At the front of a crawler's track frame, two 5 mm steel walls, 145 mm apart inside, guide the idler on keys that slide in slots; this part reinforces one wall from inside. Take the idler's axis as datum, with y astern and z up. The slot runs from y -37 to 107 and is 29 mm high. The wall's nose is at y -66, from z -51 to 39, with 25 mm corners, and its lower edge falls to z -83 at y 207. Locating holes of 7 mm are at (71, -45) and (144, -45). Between the walls slides a yoke 132 mm wide; the idler's shaft has 20 mm spigots that stand 6 mm beyond it on each side, and comes in from the front. A roller 150 mm across turns at (242, -64). A key pushes up with 5 kN, or up to 11 in turns, when it also pushes sideways. 240 a year, in mud.

The yoke leaves 6.5 mm on each side, so the plate can be 6 mm and still let it slide. It is laser-cut from S355 and needs no bend.

With the wall it makes 11 mm of edge for the key to slide on, over twice the wall's own 5, and welded all round the two resist side loads nearly as one plate. The outline stays 6 mm inside the wall's nose and lower edge, which leaves a land for that weld.

The slot repeats the wall's. Over its spigots the shaft is 144 mm long, more than the 133 mm between two cheeks, so a way 22 mm high opens the slot to the front; without it the shaft couldn't go in. The rear end is scooped to a radius of 85 mm about the roller, for 10 mm of clearance. Two 7 mm holes pin the cheek to its wall for welding.

The part in CadQuery (millimetres):

```python
"""Fork cheek. Lies inside a wall of the fork, and is welded all round. Its slot is open to the front.

Here y is from the chassis's middle and z from the floor, so the idler's axis is at y -712, z 177.
"""

import cadquery as cq

AXLE_Y, AXLE_Z = 712, 177  # the sprocket behind, the idler as far in front
TRACK_INNER_R = 139
FRAME_LOW = 94
FRAME_NOSE_Y = -778
FRAME_RISE_Y = -505
NOSE_LOW, NOSE_TOP, NOSE_R = 126, 216, 25
FORK_HOLES, FORK_HOLE = [(y, 132) for y in (-641, -568, -546)], 7
CHEEK_T, CHEEK_END_Y, CHEEK_LAND, CHEEK_CLEAR = 6, -490, 6, 10  # doubles each wall of the fork; land for its weld, and gap to the first roller
ROLLER_D = 150
ROLLER_YS = (-470, -265, -60, 180, 420)
ROLLER_Z = AXLE_Z - TRACK_INNER_R + ROLLER_D / 2
TAKE_UP, SET_BACK = 15, 45  # the adjuster moves the caged spring and the idler forward as the track stretches, and back to change the track
KEY_FRONT = 22
KEY_BACK = 62
KEY_H = 28
KEY_PLAY = 1
KEY_R = 4
SPIGOT_WAY = 22

KEY_L = KEY_FRONT + KEY_BACK
SLOT_Y, SLOT_L = -AXLE_Y + (KEY_BACK + SET_BACK - KEY_FRONT - TAKE_UP) / 2, KEY_L + SET_BACK + TAKE_UP


def fork_cutouts(holes):
    """The keys' slot, and the holes by which a cheek is pinned to its wall for welding."""
    slot = (
        cq.Workplane("YZ", origin=(0, SLOT_Y, AXLE_Z))
        .rect(SLOT_L, KEY_H + KEY_PLAY)
        .extrude(CHEEK_T)
        .edges("|X")
        .fillet(KEY_R - 1)
    )
    pins = cq.Workplane("YZ").pushPoints(holes).circle(FORK_HOLE / 2).extrude(CHEEK_T)
    return slot.union(pins)


front, top, r = FRAME_NOSE_Y + CHEEK_LAND, NOSE_TOP - CHEEK_LAND, NOSE_R - CHEEK_LAND
cheek = (
    cq.Workplane("YZ")
    .polyline([
        (CHEEK_END_Y, top),
        (front, top),
        (front, NOSE_LOW + CHEEK_LAND),
        (FRAME_RISE_Y, FRAME_LOW + CHEEK_LAND),
        (CHEEK_END_Y, ROLLER_Z),
    ])
    .close()
    .extrude(CHEEK_T)
    .edges("|X")
    .edges("<Y")
    .fillet(r)
)
roller = (
    cq.Workplane("YZ")
    .center(ROLLER_YS[0], ROLLER_Z)
    .circle(ROLLER_D / 2 + CHEEK_CLEAR)
    .extrude(CHEEK_T)
)
spigot_way = (
    cq.Workplane("YZ")
    .center(front, AXLE_Z)
    .rect(2 * (-AXLE_Y - front), SPIGOT_WAY)
    .extrude(CHEEK_T)
)

result = cheek.cut(roller).cut(spigot_way).cut(fork_cutouts(FORK_HOLES[:2]))
```
